- Makes three 480 V switch blades swing as one and keeps them insulated from each other.
- Datum: the blades' axis at the middle pole; y across the poles, r out from the axis.
- Blades at y 0, ±57. Each has a flat tab at r 20.5, reaching 20 mm toward -y, with an M5 screw 14 mm toward -y.
- Drive: a fork pushes a steel sleeve, 14 outside, 12 bore, 14 long, at y -14, r 48 to 62. With stuck contacts: 190 N at r 54.
- Two rubber bands, 10 wide with an 18 x 12 opening, sit at y ±28.5 and end each throw of up to 2 J. They must not creep along.
- Swing: 20 degrees each side of upright. A steel shelf lies 39 mm above the axis, from y -50 outward.
- Indoors, dry; 1,500 a year.

The bar links live blades, so it must be an insulator that also stands shocks. BMC, compression moulded with 1 degree of draft, does both, and three brass M5 inserts are moulded in for the blade screws. The blades' tabs stay about 36 mm apart along it.

- **Section, 18 x 14 mm.** An 11 mm insert keeps 3 mm of BMC over its end and 5.5 mm on each side. Tilted by 20 degrees, the bar's top corner rises to 35.4 mm, under the shelf's 39.
- **Length, 130 mm.** It runs 8 mm past the centres of the outer inserts.
- **Arm.** It is 14 mm thick at its root, with a 1.5 mm fillet: 190 N x 19.5 mm / 269 mm³ = 14 MPa. Higher up it steps down to 11.95 mm, so the sleeve slides on, rests on the shoulder and is glued.
- **Waists.** Two grooves, 10.2 mm wide and 2 mm deep, hold the rubber bands in place.

CAD program (FreeCAD, mm):

```python
"""Crossbar. About the blades' axis, at the middle pole."""

import math

import FreeCAD as App
import Part
from FreeCAD import Vector

INSERT_D = 7
INSERT_L = 11
POLE_PITCH = 57
POLES, BETWEEN = (-POLE_PITCH, 0, POLE_PITCH), (-POLE_PITCH / 2, POLE_PITCH / 2)
DRAFT = 1
TAB_SCREW = 14
BAR_R, BAR_W, BAR_H, BAR_L = 20.5, 18, 14, 130  # crossbar
ARM_Y, ARM_D, SLEEVE_R, SLEEVE_L, SLEEVE_T = -14, 14, 48, 14, 1
BUFFER_W = 10
BUFFER_BAND = 2


def rectangle(width, length, centre):
    x, y = width / 2, length / 2
    corners = [Vector(-x, -y, 0), Vector(x, -y, 0), Vector(x, y, 0), Vector(-x, y, 0)]
    return Part.makePolygon([centre + c for c in corners + corners[:1]])


def drafted_rib(width, length, centre, height):
    """Moulded rib that narrows away from its centre's level, up or down."""
    inset = 2 * abs(height) * math.tan(math.radians(DRAFT))
    base = rectangle(width, length, centre)
    end = rectangle(width - inset, length - inset, centre + Vector(0, 0, height))
    return Part.makeLoft([base, end], True, True)


def drafted_boss(diameter, centre, height):
    """Moulded boss that narrows upwards."""
    inset = height * math.tan(math.radians(DRAFT))
    return Part.makeCone(diameter / 2, diameter / 2 - inset, height, centre)


BAR_INSERTS = [Vector(0, pole - TAB_SCREW, BAR_R) for pole in POLES]

top = BAR_R + BAR_H
bar = drafted_rib(BAR_W, BAR_L, Vector(0, -TAB_SCREW, BAR_R), BAR_H)
arm = drafted_boss(ARM_D, Vector(0, ARM_Y, top), SLEEVE_R - top)
bar = bar.fuse(arm).removeSplitter()
arm_foot = [e for e in bar.Edges if isinstance(e.Curve, Part.Circle) and abs(e.CenterOfMass.z - top) < 0.01]
bar = bar.makeFillet(1.5, arm_foot)
sleeve = drafted_boss(ARM_D - 2 * SLEEVE_T - 0.05, Vector(0, ARM_Y, SLEEVE_R), SLEEVE_L)
bar = bar.fuse(sleeve).removeSplitter()

for y in BETWEEN:  # waists for the buffers
    bar = bar.cut(drafted_rib(2 * BAR_W, BUFFER_W + 0.2, Vector(0, y, top), -BUFFER_BAND))
for place in BAR_INSERTS:
    bar = bar.cut(Part.makeCylinder(INSERT_D / 2, INSERT_L, place))

result = bar
Part.show(result)
```
